One coil of a hum-cancelling guitar pickup is wound on this part: 5,000 turns of 0.063 mm enamelled wire, with the inner end led out underneath. Six steel slugs, 5 mm in diameter and 10.2 mm apart in a row, pass through it and must stay put by a light push fit. A twin coil lies alongside, 17.7 mm from axis to axis, in a cover 69 mm long inside with 9.4 mm of height for the coil and a 1.5 mm radius inside its top edge. Two 2.2 mm tapping screws come up from a plate below, 20.4 mm either side of the row's middle; the yearly need is 3,000.

The wire needs an insulating spool with smooth, thin walls, so this is an ABS moulding, with slides in the mould to form the winding room.

It is 68.2 mm long, 17.2 mm wide and 9 mm high, which leaves 0.5 mm to the twin coil. A square rim on the upper flange would run 0.06 mm into the radius inside the cover's top edge at both ends. That rim therefore has a 0.5 mm chamfer, which clears the radius by 0.2 mm and leaves 0.6 mm of the rim upright. The core is 7 mm wide, 1 mm of plastic round each slug. With the winding stopped 0.35 mm short of the flanges' edge, its section is 4.75 × 6.4 = 30 mm². The wire's 0.063 mm is its copper; over grade 1 enamel it is up to 0.076 mm thick. Taken as squares, it needs 5,000 × 0.076² = 29 mm², so it only just fits. Grade 2 enamel, up to 0.083 mm, would need 34 mm² and must not be ordered.

The flanges thicken from 1.1 mm at the rim to 1.3 mm at the core, which gives the slides draft.

Each slug hole is 4.95 mm in its middle third and widens toward both faces. The slug is gripped there, and the core pins still pull out. The row of 1.6 mm pilot holes between the slugs includes the two for the screws.

A 1.6 mm hole through the lower flange, just outside the core, takes the inner lead.

The part in CadQuery (millimetres):

```python
"""Slug bobbin. The holes grip in their middle third, and have draft toward both faces."""

import cadquery as cq

POLE_PITCH = 10.2
BOBBIN_W, BOBBIN_H, BOBBIN_CORE, BOBBIN_FLANGE, BOBBIN_PILOT = 17.2, 9, 7, 1.1, 1.6
BOBBIN_CHAMFER = 0.5  # on the upper flange's rim, to clear the radius inside the cover's top edge
SLUG_D = 5
SLUG_HOLE = SLUG_D - 0.05
START_HOLE, START_HOLE_D = -31, 1.6  # in each bobbin, for the lead from the coil's inner end


def turned(*points):
    """A round piece from its half section, as (radius, z)."""
    return cq.Workplane("XZ").polyline(points).close().revolve(360, (0, 0, 0), (0, 1, 0))


hole_d = SLUG_HOLE
start_hole = True

pins = [turned((0, 0), (r + 0.05, 0), (r, BOBBIN_H / 3), (r, 2 * BOBBIN_H / 3), (r + 0.05, BOBBIN_H), (0, BOBBIN_H)) for r in (hole_d / 2, BOBBIN_PILOT / 2)]

slope = (
    cq.Workplane("XY", origin=(0, 0, BOBBIN_FLANGE))
    .slot2D(5 * POLE_PITCH + BOBBIN_W, BOBBIN_W)
    .workplane(offset=0.2)
    .slot2D(5 * POLE_PITCH + BOBBIN_CORE, BOBBIN_CORE)
    .loft(ruled=True)
)
flange = (
    cq.Workplane("XY")
    .slot2D(5 * POLE_PITCH + BOBBIN_W, BOBBIN_W)
    .extrude(BOBBIN_FLANGE)
    .union(slope)
)
bobbin = (
    cq.Workplane("XY")
    .slot2D(5 * POLE_PITCH + BOBBIN_CORE, BOBBIN_CORE)
    .extrude(BOBBIN_H)
    .union(flange)
    .union(flange.faces("<Z").edges().chamfer(BOBBIN_CHAMFER).mirror("XY", (0, 0, BOBBIN_H / 2)))
)
for pin, count in zip(pins, (6, 5)):
    bobbin = bobbin.cut(
        cq.Workplane("XY")
        .rarray(POLE_PITCH, 1, count, 1)
        .eachpoint(lambda loc: pin.val().moved(loc))
    )
if start_hole:
    bobbin = bobbin.cut(
        cq.Workplane("XY")
        .center(START_HOLE, 0)
        .circle(START_HOLE_D / 2)
        .extrude(2 * BOBBIN_FLANGE)
    )

result = bobbin
```
